Please design the last wheel of a fine-focus reducer. It turns the pinion shaft that lifts a microscope head.

The shaft ends in a hexagon 7.96 mm across flats and 6 mm long, beyond a 9.46 mm round shoulder. Measure from that shoulder. The driving pinion is tempered steel with 11 teeth of module 0.6, a 20° pressure angle and a profile shift of +0.4. Its axis is 13.25 mm away and its teeth lie from 0.1 to 6.1 mm. The reduction must be 32 to 11. A rotating housing closes the space at 6.2 mm and is 36 mm inside.

The wheel goes on by hand after the shaft and a 20 mm bore collar are in place, and must come off again. It normally creeps, but a hand on the coarse knob at a stop can put 3 N m through it. Room temperature; 3,000 a year.

Strength at 3 N m decides this wheel. With 32 teeth of module 0.6 the pitch radius is 9.6 mm, so the teeth see 3,000 / 9.6 = 312 N. Over 6 mm of face that is 312 / (6 x 0.6 x 0.4) = 217 MPa. Phosphor bronze takes this and runs well against a steel pinion. A 3 mm face would double the stress to about 430 MPa, about where bronze bar yields.

The blank is turned and the teeth are hobbed. A profile shift of +0.24, with the pinion's +0.4, fits the 13.25 mm centre distance. Each tooth is thinned by 0.04 mm for backlash.

The bore is a hexagon 8 mm across flats. It slides on with 0.04 mm of play and carries the torque without a key or screw. From its corners to the tooth roots 4.4 mm of metal remains. The 6 mm thickness leaves 0.2 mm to the housing.

The part in CadQuery (millimetres):

```python
"""Output wheel."""

from math import acos, cos, degrees, pi, radians, sin, tan
import cadquery as cq

backlash = 0.04
last_module = 0.6
last_wheel_teeth = 32
last_wheel_shift = 0.24
last_t = 6
drive_hex = 8


def polar(r, angle):
    return r * cos(radians(angle)), r * sin(radians(angle))


def gear(teeth, x, module):
    """Involute spur outline with profile shift x; a tooth lies on +x."""
    pitch_r, angle = module * teeth / 2, radians(20)
    base_r, root_r, tip_r = pitch_r * cos(angle), pitch_r - module * (1.25 - x), pitch_r + module * (1 + x)
    half = (module * (pi / 2 + 2 * x * tan(angle)) - backlash) / (2 * pitch_r) + tan(angle) - angle
    mid_r = (base_r + tip_r) / 2
    low, mid, tip = [degrees(half - tan(acos(base_r / r)) + acos(base_r / r)) for r in (base_r, mid_r, tip_r)]
    pitch = 360 / teeth

    outline = cq.Workplane("XY").moveTo(*polar(root_r, -low))
    for i in range(teeth):
        a = i * pitch
        outline = (
            outline.lineTo(*polar(base_r, a - low))
            .threePointArc(polar(mid_r, a - mid), polar(tip_r, a - tip))
            .lineTo(*polar(tip_r, a + tip))
            .threePointArc(polar(mid_r, a + mid), polar(base_r, a + low))
            .lineTo(*polar(root_r, a + low))
            .threePointArc(polar(root_r, a + pitch / 2), polar(root_r, a + pitch - low))
        )
    return outline.close()


hex_corners = [polar(drive_hex / 2 / cos(pi / 6), 60 * i) for i in range(6)]
drive = cq.Workplane("XY").polyline(hex_corners).close().extrude(last_t)

result = gear(last_wheel_teeth, last_wheel_shift, last_module).extrude(last_t).cut(drive)
```
